A small fluorescence instrument needs a loose cover that keeps room light off its sample and camera, and that one hand lifts off at every run. It stands on a flat deck and is located by a raised rim, 96 x 106 mm and 3.5 mm high with 3 mm corner radii. Measured from the rim's middle and the deck, the camera inside reaches 128 mm up at the highest setting used under the cover and spans 94 mm along the long direction. A 4 mm air tube, already connected, crosses the near short side 4 mm right of the middle, at any height up to 55 mm. A 3.2 mm cable leaves over the rim, 6 mm above the deck, through the far short side, 43 mm left of the middle. The closed instrument may rise 170 mm above the deck. The cover is wiped down often, and 20 are needed a year.

Nothing loads this cover but handling, so light-tightness, fit and weight decide it. At 20 a year a mould can't be paid for; it is printed in PA12 powder and painted, light grey outside for wiping and matt black inside against stray light.

The inside is 97 x 107 mm, which leaves 0.5 mm all round the rim: it drops on easily and still can't wander. Outside it measures 104 x 114 x 134 mm, with 3.5 mm walls and a 3 mm top. The inner height of 131 mm clears the raised camera by 3 mm.

The tube stays connected while the cover goes on, so its opening is a slot from the lower edge, 5 mm wide and 58 mm high. The cable lies low and needs a notch only 8 mm high. Both stay narrow because each lets in some light. The top edges are rounded at 4 mm for the hand.

CAD program (FreeCAD, mm):

```python
"""Hood."""

import FreeCAD as App
import Part
from FreeCAD import Vector

WALL = 3
RIM_X = (5, 101)
RIM_Y = (10, 116)
HOOD_WALL, HOOD_PLAY, HOOD_H, HOOD_R = 3.5, 0.5, 134, 4
HOOD_SIZE = (RIM_X[1] - RIM_X[0] + 2 * (HOOD_PLAY + HOOD_WALL), RIM_Y[1] - RIM_Y[0] + 2 * (HOOD_PLAY + HOOD_WALL))
HOOD_SLOT_X, HOOD_SLOT_W, HOOD_SLOT_H = 4, 5, 58
HOOD_NOTCH_X, HOOD_NOTCH_H = -43, 8  # way out for the camera's lead


def rounded_box(length, width, height, radius):
    """Box centred on the z axis, standing on z = 0, with rounded upright edges."""
    box = Part.makeBox(length, width, height, Vector(-length / 2, -width / 2, 0))
    upright = [e for e in box.Edges if abs(e.CenterOfMass.z - height / 2) < 0.01]
    return box.makeFillet(radius, upright)


hood = rounded_box(HOOD_SIZE[0], HOOD_SIZE[1], HOOD_H, HOOD_R + 1)
hood = hood.makeFillet(HOOD_R, [e for e in hood.Edges if e.CenterOfMass.z > HOOD_H - 0.01])
hood = hood.cut(rounded_box(HOOD_SIZE[0] - 2 * HOOD_WALL, HOOD_SIZE[1] - 2 * HOOD_WALL, HOOD_H - WALL, 2))

# the air tube's slot in the near wall, the camera lead's notch in the far one
for x, high, way in ((HOOD_SLOT_X, HOOD_SLOT_H, 1), (HOOD_NOTCH_X, HOOD_NOTCH_H, -1)):
    r = HOOD_SLOT_W / 2
    left, right = Vector(x - r, 0, high - r), Vector(x + r, 0, high - r)
    low_left, low_right = Vector(x - r, 0, -high), Vector(x + r, 0, -high)
    outline = Part.Wire([
        Part.LineSegment(low_left, low_right).toShape(),
        Part.LineSegment(low_right, right).toShape(),
        Part.Arc(right, Vector(x, 0, high), left).toShape(),
        Part.LineSegment(left, low_left).toShape(),
    ])
    hood = hood.cut(Part.Face(outline).extrude(Vector(0, -way * HOOD_SIZE[1], 0)))

result = hood.removeSplitter()
Part.show(result)
```
